This part throws the light of an underwater flash down onto the seabed, in a broad and even patch for a camera.

- Seat: a flat plastic ring, 58 mm across, facing down; its face is the datum. Four M3 screws on a 49 mm circle.
- Through its middle comes a glass dome, 30 mm in diameter, reaching 64 mm below the seat. The light source inside lies between 3 and 57 mm.
- Guard: four sloping arms. Their inner faces are about 50 mm from the axis at the seat and 109 mm at 126 mm below it. A ring closes the guard from 146 mm down.
- The rim gets knocked in handling.
- It is lowered mouth down into the sea, and should not carry a large bubble.
- Sea water to 3,800 m. Two a year.

An even patch calls for a diffuse surface, so I paint the inside white instead of polishing it, and the shape needn't be an exact curve. A plain cone will do. At two a year it is spun from 1.5 mm aluminium 5052 over a simple mandrel.

A flat with a 32 mm hole sits on the seat and clears the dome by 1 mm. From a 31 mm radius the cone opens at 29° to the axis, to a 97 mm radius. That keeps about 7 mm or more off the guard's arms. It is 125 mm deep inside, so the source lies well up in the cone and the mouth ends some 20 mm short of the guard's ring.

The last 7 mm run straight as a lip, which stiffens the rim against knocks. Inside corners have a 4 mm radius so the sheet follows the mandrel.

A 3 mm hole in the cone, 32 mm from the flat, lets most of the air out. With the mouth straight down about 0.15 l stays above it and shrinks with depth.

CAD program (build123d, mm):

```python
"""Reflector."""

import math
from functools import cache
from build123d import *

CLEARANCE = {3: 3.4, 4: 4.5, 5: 5.5, 6: 6.6, 8: 9, 10: 11}
BEZEL_BORE = 32
BEZEL_PCD = 49
REFLECTOR_T, REFLECTOR_TOP, REFLECTOR_RIM, REFLECTOR_H, REFLECTOR_LIP, REFLECTOR_R = 1.5, 31, 97, 125, 7, 4  # inside radii and depth
REFLECTOR_VENT, REFLECTOR_VENT_Z, REFLECTOR_VENT_TURN = 3, 32, 130


def polar(radius, count, start=0):
    return [(radius * math.cos(math.radians(start + 360 * k / count)), radius * math.sin(math.radians(start + 360 * k / count))) for k in range(count)]


BEZEL_SCREWS = polar(BEZEL_PCD / 2, 4, 45)
REFLECTOR_INSIDE = [(BEZEL_BORE / 2, 0), (REFLECTOR_TOP, 0), (REFLECTOR_RIM, REFLECTOR_H - REFLECTOR_LIP), (REFLECTOR_RIM, REFLECTOR_H)]
REFLECTOR_FLARE = math.atan2(REFLECTOR_RIM - REFLECTOR_TOP, REFLECTOR_H - REFLECTOR_LIP)
VENT_PLACE = Rot(0, 0, REFLECTOR_VENT_TURN) * Pos(REFLECTOR_TOP + REFLECTOR_VENT_Z * math.tan(REFLECTOR_FLARE), 0, REFLECTOR_VENT_Z) * Rot(0, 90 + math.degrees(REFLECTOR_FLARE), 0) * Pos(0, 0, REFLECTOR_T)


@cache
def make_reflector():
    """The inside of its flat is z = 0, and it opens toward +z."""
    with BuildPart() as reflector:
        with BuildSketch(Plane.XZ):
            with BuildLine():
                FilletPolyline(*REFLECTOR_INSIDE, radius=REFLECTOR_R)
                offset(amount=REFLECTOR_T, side=Side.RIGHT)
            make_face()
        revolve(axis=Axis.Z)
        with Locations(*BEZEL_SCREWS):
            Hole(CLEARANCE[3] / 2, 2 * REFLECTOR_T)
        with Locations(VENT_PLACE):
            Hole(REFLECTOR_VENT / 2, 2 * REFLECTOR_T)
    return reflector.part


result = make_reflector()
```
